A depth camera sits behind the curved steel nose of a reception robot. It needs a cover that keeps out dust and a cleaner's cloth and hides the camera from visitors, while its near-infrared projector and lenses still work.

The opening in the nose is a slot with round ends, 84 mm wide and 19 mm high. The inside of the steel there is a cylinder of 1,598.8 mm radius with its axis along the slot's height. The camera's front is about 6 mm behind the steel, and a shelf plate lies 13.5 mm below the middle of the opening. Nothing should stand proud outside. There is no load beyond wiping. We build 200 a year.

Dark acrylic that passes near infrared hides the camera and lets it see. I take 1.5 mm sheet, which leaves more than 4 mm in front of the lenses.

The pane is bonded to the inside of the nose, so nothing stands proud. It measures 96 x 25 mm with 5 mm corners. That overlaps the opening by 6 mm at each end and 3 mm above and below, for the adhesive. The height stops there because of the shelf plate: half of it is 12.5 mm, and 13.5 mm is free.

A flat pane would touch the steel only at its ends and stand 48²/(2 x 1599) = 0.7 mm off in the middle, which the glue would have to fill or pull closed. So after laser cutting it is curved hot over a form to the steel's own radius. It then lies against the nose without stress, and one simple form serves the whole run.

The part in CadQuery (millimetres):

```python
"""Nose window. Dark acrylic, curved to lie on the inside of the nose."""

import cadquery as cq

SKIN_T = 1.2
BOW_R = 1600
PANE_L, PANE_H, PANE_T = 96, 25, 1.5  # overlap behind the skin

pane_outline = (
    cq.Workplane("XY")
    .rect(PANE_L, PANE_H)
    .extrude(-10)
    .edges("|Z")
    .fillet(5)
)

pane = (
    cq.Workplane("XZ", origin=(0, 0, -BOW_R))
    .circle(BOW_R - SKIN_T)
    .circle(BOW_R - SKIN_T - PANE_T)
    .extrude(PANE_H, both=True)
    .intersect(pane_outline)
)

result = pane
```
